This deck carries everything on a swimming inspection vehicle; we build 10 a year. Fresh water, 300 m deep; a 1,500 N hoist pulls aft on the anchor. Millimetres, x to port from the centreline, y aft from the nose.

Outline as the foam float above: 330×935, corners R130 fore, R30 aft. Spare area goes to foam, most to starboard, the heavy side.

- Head bracket: 114 gap, open from nose to y190; M6 in its walls, y36/68.
- Lift thruster: 150 duct, y349; M6 from above, radius 86, at 45°.
- Walls below: M6 x±73, 6 mm dowels x±20, y254/555/800.
- Sway bracket: M6 from above, x−18, y442/478.
- Float: M6 from below, x±118, y252/805.
- Stern hangers: M6 from below, x±40/±112, y880/925.
- Rails: M8 through, x±150.2, y137.2/908.8 and x0, y232/900; M8 into side edges, y213/293.
- Anchor: M8 from below, y860; the rail's bolt at x0, y900 holds it too.

Many fittings meet here from above, below and the edges, and the deck should add no weight in water. Polypropylene floats, so I route it from 30 mm plate and drill the edges in further set-ups. The four holes in the gap's walls face each other across 114 mm, so they need a right-angle drill head.

The edge screws justify the thickness. Polypropylene is too soft for threads, so M8 screws run in steel inserts of 12 mm, which leave 9 mm of plastic above and below. Screws that pass down into the walls have counterbores 8 mm deep; head and washer sink in, and the float lies flat.

Where nothing is fixed I open windows for foam: one on each side of the head's gap, one of 284 × 205 mm aft, and an L-shaped one beside the duct to starboard only, which lifts the heavy side. It stays 27 mm from the duct. All window corners have a 12 mm radius, which a router cuts in one pass. The dowel holes are blind, 11 mm deep and 0.1 mm wide of the pins, so that the deck drops on easily.

CAD program (CadQuery, mm):

```python
"""Upper plate."""

import math
import cadquery as cq

SIDES = (-1, 1)
CLEARANCE = {2: 2.4, 2.5: 2.9, 3: 3.4, 4: 4.5, 5: 5.5, 6: 6.6, 8: 9}
THREAD_INSERT = {6: (10, 1.5, 12), 8: (12, 1.5, 15)}  # by the screw: outer thread, its pitch, length. No screw runs in bare polypropylene
BEAM, LENGTH, NOSE_R, STERN_R = 330, 935, 130, 30
DECK_T = 30
WALL_T = 20
BULKHEAD_Y = 264
CRADLE_YS = (565, 810)  # rear faces
WALL_YS = [y - WALL_T / 2 for y in (BULKHEAD_Y, *CRADLE_YS)]
NOTCH_W = 114
DECK_SLOT_Y = 190
CORNER_R = 12
DUCT_D = 150
DECK_WINDOWS = {"fore": [(78, 76), (132, 76), (132, 232), (78, 232)], "middle": [(-102, 312), (-142, 312), (-142, 535), (-60, 535), (-60, 440), (-102, 440)],
                "aft": [(-142, 575), (142, 575), (142, 780), (-142, 780)]}  # filled with foam: the first on both sides, the second to starboard only
DECK_SCREW_X = 73
DECK_SEAT = (19, 8)
DOWEL_X = 20
DOWEL = (6, 20)
FLOAT_SCREWS = [(s * 118, y) for y in (252, 805) for s in SIDES]
ONE_BOLT = (13,)
TWO_BOLTS = (13, 93)
GUARD_YS = (306, 168, 76, -70)
RAIL_X, RAIL_Y, RAIL_HALF, RAIL_LEG = 243, 523, 293, 102
HANDLE_BOLT_YS = (232, 900)
ANCHOR_YS = (860, HANDLE_BOLT_YS[1], 955)
CLAMP_T = WALL_T
CLAMP_Z = 9
CLAMP_SCREW_Y = 18
HEAVE_SCREW_R = 86
HEAVE_Y = 349
SURGE_X = 76
SURGE_Y = 891
SWAY_X = -57
SWAY_Y = 460
CLAMP_MID = CLAMP_Z + CLAMP_T / 2
HANGER_SCREW_X = 36
HANGER_SCREW_YS = (-30, 15)
BRACKET_SCREW_YS = (36, 68)


def turned(profile):
    """A drill's shape from its half profile (radius, depth)."""
    return cq.Workplane("XZ").polyline(profile).close().revolve(360, (0, 0, 0), (0, 1, 0)).val()


def for_insert(m):
    """The tapped hole of a threaded insert for that screw, drilled three pitches deeper."""
    d, pitch, length = THREAD_INSERT[m]
    thread = length + 2 * pitch
    depth = thread + 3 * pitch
    core = d - pitch
    return turned([(0, 0), (d / 2, 0), (d / 2, thread), (core / 2, thread), (core / 2, depth), (0, depth + 0.3 * core)])


def drills(tool, points, origin=(0, 0, 0), x_dir=(1, 0, 0), along=(0, 0, 1)):
    """The tool at each point of a plane, pointing along its normal."""
    plane = cq.Plane(origin=origin, xDir=x_dir, normal=along)
    return cq.Workplane(plane).pushPoints(points).eachpoint(lambda loc: tool.moved(loc), True)


RAIL_BOLT_AT = (RAIL_X - RAIL_LEG + ONE_BOLT[0] / math.sqrt(2), RAIL_HALF + RAIL_LEG - ONE_BOLT[0] / math.sqrt(2))
DECK_SCREWS = [(s * DECK_SCREW_X, y) for y in WALL_YS for s in SIDES]
HANGER_SCREWS = [(s * HANGER_SCREW_X, y) for s in SIDES for y in HANGER_SCREW_YS]
DECK_SWAY_SCREWS = [(SWAY_X + CLAMP_MID + CLAMP_T, SWAY_Y + s * CLAMP_SCREW_Y) for s in SIDES]
DECK_HANGER_SCREWS = [(s * SURGE_X + x, SURGE_Y + CLAMP_MID + y) for s in SIDES for x, y in HANGER_SCREWS]
DECK_HEAVE_SCREWS = [(HEAVE_SCREW_R * math.cos(math.radians(a)), HEAVE_SCREW_R * math.sin(math.radians(a))) for a in range(45, 360, 90)]
DECK_RAIL_BOLTS = [(s * RAIL_BOLT_AT[0], RAIL_Y + t * RAIL_BOLT_AT[1]) for s in SIDES for t in SIDES]
DOWEL_ATS, DOWEL_PLAY = [(s * DOWEL_X, y) for y in WALL_YS for s in SIDES], 0.1

# plate, notch and windows
part = (
    cq.Workplane("XY")
    .box(BEAM, LENGTH, DECK_T, centered=(True, False, False))
    .edges("|Z and <Y").fillet(NOSE_R)
    .edges("|Z and >Y").fillet(STERN_R)
)
notch = (
    cq.Workplane("XY", origin=(0, -50, 0))
    .box(NOTCH_W, DECK_SLOT_Y + 50, DECK_T, centered=(True, False, False))
    .edges("|Z").fillet(CORNER_R)
)
part = part.cut(notch)
for window in (*DECK_WINDOWS.values(), [(-x, y) for x, y in DECK_WINDOWS["fore"]]):
    part = part.cut(cq.Workplane("XY").polyline(window).close().extrude(DECK_T).edges("|Z").fillet(CORNER_R))

# duct and through holes, from the top
part = (
    part.faces(">Z").workplane(origin=(0, 0, DECK_T))
    .pushPoints([(0, HEAVE_Y)]).hole(DUCT_D)
    .pushPoints(DECK_SCREWS + DECK_SWAY_SCREWS).cboreHole(CLEARANCE[6], *DECK_SEAT)
    .pushPoints(DECK_RAIL_BOLTS).cboreHole(CLEARANCE[8], 17, 10)
    .pushPoints(FLOAT_SCREWS).hole(CLEARANCE[6])
    .pushPoints([(0, y) for y in HANDLE_BOLT_YS]).hole(CLEARANCE[8])
)

# threaded inserts
insert_6, insert_8 = for_insert(6), for_insert(8)
part = part.cut(drills(insert_6, DECK_HANGER_SCREWS))
part = part.cut(drills(insert_6, DECK_HEAVE_SCREWS, origin=(0, HEAVE_Y, DECK_T), along=(0, 0, -1)))
part = part.cut(drills(insert_8, [(0, ANCHOR_YS[0])]))
for s in SIDES:
    guard_screws = [(GUARD_YS[0] - a, 0) for a in TWO_BOLTS]
    bracket_screws = [(y, 0) for y in BRACKET_SCREW_YS]
    part = part.cut(drills(insert_8, guard_screws, (s * BEAM / 2, 0, DECK_T / 2), (0, 1, 0), (-s, 0, 0)))
    part = part.cut(drills(insert_6, bracket_screws, (s * NOTCH_W / 2, 0, DECK_T / 2), (0, 1, 0), (s, 0, 0)))

# dowels, from below
dowel_d, dowel_depth = DOWEL[0] + DOWEL_PLAY, DOWEL[1] / 2 + 1
dowel_hole = turned([(0, 0), (dowel_d / 2, 0), (dowel_d / 2, dowel_depth), (0, dowel_depth + 0.3 * dowel_d)])
part = part.cut(drills(dowel_hole, DOWEL_ATS))

result = part
```
